When a robot joint loses power, two steel pins rise and block its motor shaft. They need something on the shaft to catch.

- The shaft is 35 mm in diameter with two flats 33 mm apart. Two retaining rings leave a slot of 1.2 mm.
- The pins are 3 mm thick, opposite each other, 25 mm from the axis. They rise parallel to the shaft.
- Steady torque is up to 1.7 N m, where a clutch slips.
- Normally the pins rise at standstill; rarely, in a fault, at 3,000 rpm.
- A 101:1 gear follows. Free movement at the joint must stay below 0.9°.
- The part must block both directions and be replaceable.
- 300 a year.

Four teeth, 90° apart, let both opposite pins bear at once, so the shaft is not pushed sideways. Less the width of tooth and pin, about 75° of free turn remains, or 0.75° behind the gear. A pin can also come up under a tooth, and then waits there until the tooth has moved off. The shaft can so turn a full 90° before the next tooth stops it: 90 / 101 = 0.89° at the joint. The play at the flats adds 1° at the shaft, which makes it 91 / 101 = 0.901°: as drawn, the ratchet just misses the limit. More teeth would reduce that, but would leave the pins less time to rise between them on a turning shaft. Instead, the play must come down from 0.05 mm to at most 0.02 mm at each flat: the laser leaves some stock on the bore's flats, and wire erosion finishes them. The play then adds only 0.4°, and 90.4 / 101 = 0.895°. That leaves 0.2 mm for the pins' own play.

The wheel is laser cut from 1.2 mm spring steel and fills the slot between the rings. Its bore has two flats, as drawn with 0.05 mm of play at each, so it slides on without a key.

The teeth are symmetrical for both directions and reach to 26.5 mm, beyond the pins' centres. Each takes 1.7 / (2 × 0.025) = 34 N at the clutch's limit, which is little. The blow at full speed decides the material and the 2 mm radii at the tooth roots. The ratchet survives only a few such blows and is inspected after each.

The model, in CadQuery:

```python
"""Large ratchet."""

import math

import cadquery as cq


class Large:
    """Sizes of the base, shoulder and elbow joints in mm; names in _r are radii."""
    # Motor
    tail_r = 17.5
    # Brake, encoders and boards
    pin_r = 25


RATCHET_T = 1.2
FLAT = 1
s = Large

root, tip = s.pin_r - 2.2, s.pin_r + 1.5

tooth = (
    cq.Workplane("XY")
    .polyline([(root - 2, -3), (tip, -1.2), (tip, 1.2), (root - 2, 3)])
    .close()
    .extrude(RATCHET_T)
)
p = cq.Workplane("XY").circle(root).extrude(RATCHET_T)
for angle in (45, 135, 225, 315):
    p = p.union(tooth.rotate((0, 0, 0), (0, 0, 1), angle))

p = (
    p.edges("|Z")
    .filter(lambda e: abs(math.hypot(e.Center().x, e.Center().y) - root) < 0.01 and abs(e.Center().y) > 1)
    .fillet(2)
)

bore = (
    cq.Workplane("XY")
    .circle(s.tail_r + 0.05)
    .extrude(RATCHET_T)
    .intersect(cq.Workplane("XY").box(2 * (s.tail_r - FLAT + 0.05), 4 * s.tail_r, 4 * RATCHET_T))
)

result = p.cut(bore)
```
